Holds the shaft seal of a pump so that it can be changed from outside. Datum: the cover's outer face, plus outward, in mm.
- Cover: 75 bore, 30 deep, oil mist behind it.
- Shaft: 35, through the middle. A coupling hub starts at +61.
- Face-seal cartridge: 61.8 outside, with an O-ring. Its cup reaches from -14 to +4 and must neither turn nor move under 1 bar from either side.
- Outside the face seal, a room round the shaft must stay flooded with oil. It is fed from above and drained below by R1/4 pipes at +30, and closed toward the coupling.
- A motor adapter with a 112 bore centres on this part and must run true to the shaft.
- Room air at 5 to 40 °C, oil to 90 °C.
- 400 a year.

Everything here depends on concentricity, so I turn the carrier from continuous-cast iron bar and cut spigot, rim and seal seat in one chucking. The spigot is 74.95 mm and reaches 21 mm into the cover. The rim, 111.87 x 9 mm, centres the adapter, holds an 80 x 3 O-ring in its face and takes four M6 screws.

The cartridge enters a 65 mm mouth, wider than its O-ring, so the circlip's groove can't cut the ring. A cone then leads it into the 62 mm seat. The floor at +4 stops it one way and the circlip the other, against at most 0.1 × π × 31² ≈ 300 N. A 3 mm hole in the floor takes a pin against turning.

Outward runs a 68 mm hub to +48, short of the coupling. Its 44 mm bore is the oil room, a 52 mm seat at the end takes a lip seal, and 12 mm of wall carries the pipe threads.

CAD program (CadQuery, mm):

```python
"""Seal carrier. z = 0 lies on the drive cover."""

import math
import cadquery as cq

EDGE_ROUND = 3
LEAD_IN, LEAD_ANGLE = 1, 30
SLIP = 0.05  # clearance on a diameter
DIAGONALS = (4, 45)  # a square of screws: their number, and the angle of the first
CLEAR = {5: 5.5, 6: 6.6, 8: 9, 10: 11}
PIPE_1_4 = (13.157, 1.337, 10)
HOUSING_END = 191
GROOVE = {2: (2.7, 1.55), 3: (4, 2.3), 3.5: (4.6, 2.7)}  # width and depth for each cord
PLATE_T = 76
PLATE_END = HOUSING_END + PLATE_T
DRIVE_COVER_DEPTH = 73
CARRIER_THREAD = 6
DRIVE_FACE = PLATE_END + DRIVE_COVER_DEPTH
SEAL_AT = 309
MATING_RING_L = 13
FACE_SEAL_OD = 62
FACE_SEAL_L = 22
CARBON_NOSE = 4
SEAL_PIN_AT = 26
SEAL_PIN_D = 3
SEAL_PIN_L = 10
SEAL_PIN_OUT = 3
CIRCLIP_BORE = 65
CIRCLIP_GROOVE = 68
CIRCLIP_SLOT = 2.65
CUP_LEAD_AT, CUP_LEAD_L = 2, 4  # the cone behind the circlip's groove that leads the cup's O-ring into its seat
CARRIER_SPIGOT, CARRIER_SPIGOT_L, CARRIER_OD, CARRIER_T, CARRIER_CIRCLE = 75, 21, 112, 9, 98
CARRIER_HUB, CARRIER_HUB_L, CARRIER_BORE, CARRIER_RING, CARRIER_CORD = 68, 48, 44, 80, 3
OUTER_SEAL = (35, 52, 7)
PILOT_PLAY = 0.13  # H8/e8, of the carrier's rim in the motor adapter
FACE_SEAL_FLOOR, OUTER_SEAL_FLOOR = SEAL_AT + MATING_RING_L + FACE_SEAL_L - DRIVE_FACE, CARRIER_HUB_L - OUTER_SEAL[2] - LEAD_IN
CUP_FRONT = FACE_SEAL_FLOOR - FACE_SEAL_L + CARBON_NOSE
OILER_AT = 30


def tan(angle):
    return math.tan(math.radians(angle))


def turned(*corners):
    """A solid about z from corners (r, z)."""
    return cq.Workplane("XZ").polyline(corners).close().revolve(360, (0, 0), (0, 1))


def drilled(d, depth, point=118):
    """A drilled hole that goes up from z = 0."""
    return turned((0, 0), (d / 2, 0), (d / 2, depth), (0, depth + d / 2 / tan(point / 2)))


def mouth(d, z, way=1):
    """The two corners of the lead-in at the mouth of a seat that opens toward way."""
    return [(d / 2, z - way * LEAD_IN), (d / 2 + LEAD_IN * tan(LEAD_ANGLE), z)][::way]


def ring_groove(bore, cord):
    """The face groove for an O-ring, above z = 0."""
    (width, depth), middle = GROOVE[cord], (bore + cord) / 2
    return cq.Workplane("XY").circle(middle + width / 2).circle(middle - width / 2).extrude(depth)


def cup_seat():
    """Corners inward. The mouth is wider than the cup's O-ring, which so passes the circlip's groove untouched."""
    cone = CUP_FRONT + CUP_LEAD_AT
    return [*mouth(CIRCLIP_BORE, -CARRIER_SPIGOT_L, -1), (CIRCLIP_BORE / 2, cone), (FACE_SEAL_OD / 2, cone + CUP_LEAD_L), (FACE_SEAL_OD / 2, FACE_SEAL_FLOOR), (CARRIER_BORE / 2, FACE_SEAL_FLOOR)]


spigot, rim = (CARRIER_SPIGOT - SLIP) / 2, (CARRIER_OD - PILOT_PLAY) / 2
carrier = (
    cq.Workplane("XZ")
    .moveTo(0, -CARRIER_SPIGOT_L)
    .lineTo(spigot - LEAD_IN, -CARRIER_SPIGOT_L)
    .lineTo(spigot, LEAD_IN - CARRIER_SPIGOT_L)
    .lineTo(spigot, 0)
    .lineTo(rim, 0)
    .lineTo(rim, CARRIER_T - LEAD_IN)
    .lineTo(rim - LEAD_IN, CARRIER_T)
    .lineTo(CARRIER_HUB / 2 + EDGE_ROUND, CARRIER_T)
    .tangentArcPoint((CARRIER_HUB / 2, CARRIER_T + EDGE_ROUND), relative=False)
    .lineTo(CARRIER_HUB / 2, CARRIER_HUB_L - LEAD_IN)
    .lineTo(CARRIER_HUB / 2 - LEAD_IN, CARRIER_HUB_L)
    .lineTo(0, CARRIER_HUB_L)
    .close()
    .revolve(360, (0, 0), (0, 1))
)
# seats of the face seal and the outer lip seal
carrier = carrier.cut(turned((0, -CARRIER_SPIGOT_L), *cup_seat(), (CARRIER_BORE / 2, OUTER_SEAL_FLOOR), (OUTER_SEAL[1] / 2, OUTER_SEAL_FLOOR), *mouth(OUTER_SEAL[1], CARRIER_HUB_L), (0, CARRIER_HUB_L)))
carrier = carrier.cut(ring_groove(CARRIER_RING, CARRIER_CORD))
# a circlip holds the seal's cup against the air's pressure, and a pin keeps it from turning
carrier = carrier.cut(cq.Workplane("XY", origin=(0, 0, CUP_FRONT)).circle(CIRCLIP_GROOVE / 2).extrude(-CIRCLIP_SLOT))
carrier = carrier.cut(drilled(SEAL_PIN_D, SEAL_PIN_L - SEAL_PIN_OUT + 1).translate((SEAL_PIN_AT, 0, FACE_SEAL_FLOOR)))
# oil feed and drain
carrier = carrier.cut(cq.Workplane("XZ", origin=(0, 0, OILER_AT)).circle(PIPE_1_4[0] / 2).extrude(CARRIER_HUB, both=True))
count, first = DIAGONALS
carrier = carrier.cut(cq.Workplane("XY").polarArray(CARRIER_CIRCLE / 2, first, 360, count).circle(CLEAR[CARRIER_THREAD] / 2).extrude(CARRIER_T))

result = carrier
```
